- Closes the end of a robot joint over its electronics. In an emergency somebody must get it off quickly with a screwdriver, to reach a brake release.
- The housing is 98 mm across. From the seam, a lip 93.5 mm in diameter rises 7 mm.
- The lip has a groove from 0.8 to 2.3 mm above the seam, 0.6 mm deep, and an O-ring of 1.5 mm cord on a 91.8 mm root, centred 4.3 mm above the seam.
- Cable loops inside need 14 mm of height above the seam.
- People work beside the arm, so nothing may catch a sleeve, and no fastener may show.
- IP54, wiped down often, up to 40 °C.
- 3,000 a year.

At 3,000 a year a simple mould pays, and moulding gives the snaps for nothing. ABS is tough enough for knocks and flexes over the lip.

The cap is 98 across and 17 high with walls of about 2, which leaves 15 inside for the cables. The top edge is a shallow bevel, 9 wide and 3 high, with 2 mm rounds, so a sleeve slides off. The skirt has 1° of draft.

Three barbs, each only 8° wide, hook 0.45 behind the lip's edge. They lead in at 30° and let go at 45°, so the cap pushes on easily and can be pulled off again. Being short and shallow, they also strip off the mould's core without slides.

At the O-ring the bore is 94. That leaves 1.1 for the 1.5 cord, a squeeze of about a quarter. A notch in the rim, 5 wide and 0.7 high, takes the screwdriver.

CAD program (CadQuery, mm):

```python
"""Large cap."""

import math
import cadquery as cq

EDGE = 0.3
CAP_WALL, CAP_BEVEL, CAP_RISE, CAP_ROUND, CAP_DRAFT = 2, 9, 3, 2, 1
LIP_PLAY = 0.25
CAP_GLAND_WIDTH = 2
SNAP_AT, SNAP_WIDTH, BARB, BARB_ARC, CAP_GLAND_AT = 0.8, 1.5, 0.45, 8, 3.3  # up the lip from the cap's seam
PRY_WIDTH, PRY_HEIGHT, PRY_AT = 5, 0.7, 10  # a notch in the cap's rim, and its angle in degrees from the x axis


class Size:
    """One size of joint."""

    def __init__(self, od, skirt):
        self.od = od
        self.skirt = skirt
        self.lip = self.od - 2 * (CAP_WALL + LIP_PLAY)


LARGE = Size(od=98, skirt=14)


def slope(angle):
    return math.tan(math.radians(angle))


def half_section(corners):
    return cq.Workplane("XZ").polyline(corners).close()


def cap_outside(j):
    top = j.od / 2 - j.skirt * slope(CAP_DRAFT)
    return (
        half_section([(0, 0), (j.od / 2, 0), (top, j.skirt), (top - CAP_BEVEL, j.skirt + CAP_RISE), (0, j.skirt + CAP_RISE)])
        .revolve(360, (0, 0, 0), (0, 1, 0))
        .edges("%CIRCLE and (not <Z)")
        .fillet(CAP_ROUND)
    )


def cap_inside(j):
    def wall(z):
        return j.od / 2 - CAP_WALL - (z - CAP_GLAND_AT - CAP_GLAND_WIDTH / 2) * slope(CAP_DRAFT), z
    roof = j.skirt + CAP_RISE - CAP_WALL
    return (
        half_section([(0, 0), (wall(0)[0] + EDGE, 0), wall(2 * EDGE), wall(j.skirt - CAP_WALL / 2),
                      (j.od / 2 - CAP_BEVEL - 0.5, roof), (0, roof)])
        .revolve(360, (0, 0, 0), (0, 1, 0))
        .edges("%CIRCLE")
        .filter(lambda e: abs(e.Center().z - (j.skirt - CAP_WALL / 2)) < 0.01)
        .fillet(CAP_ROUND / 2)
    )


j = LARGE

crest, root, ledge = j.lip / 2 - BARB, j.od / 2 - CAP_WALL + 0.1, SNAP_AT + SNAP_WIDTH - BARB
barb = half_section([(root + 1, ledge + root - crest), (root, ledge + root - crest), (crest, ledge), (crest, ledge - 0.2),
                     *((r, ledge - 0.2 - (root - crest) / slope(30)) for r in (root, root + 1))]
                    ).revolve(BARB_ARC, (0, 0, 0), (0, 1, 0))
notch = (
    cq.Workplane("XY")
    .box(3 * CAP_WALL, PRY_WIDTH, PRY_HEIGHT, centered=(True, True, False))
    .translate((j.od / 2, 0, 0))
    .rotate((0, 0, 0), (0, 0, 1), PRY_AT)
)

result = cap_outside(j).cut(cap_inside(j))
for angle in (60, 180, 300):
    result = result.union(barb.rotate((0, 0, 0), (0, 0, 1), angle - BARB_ARC / 2))
result = result.cut(notch)
```
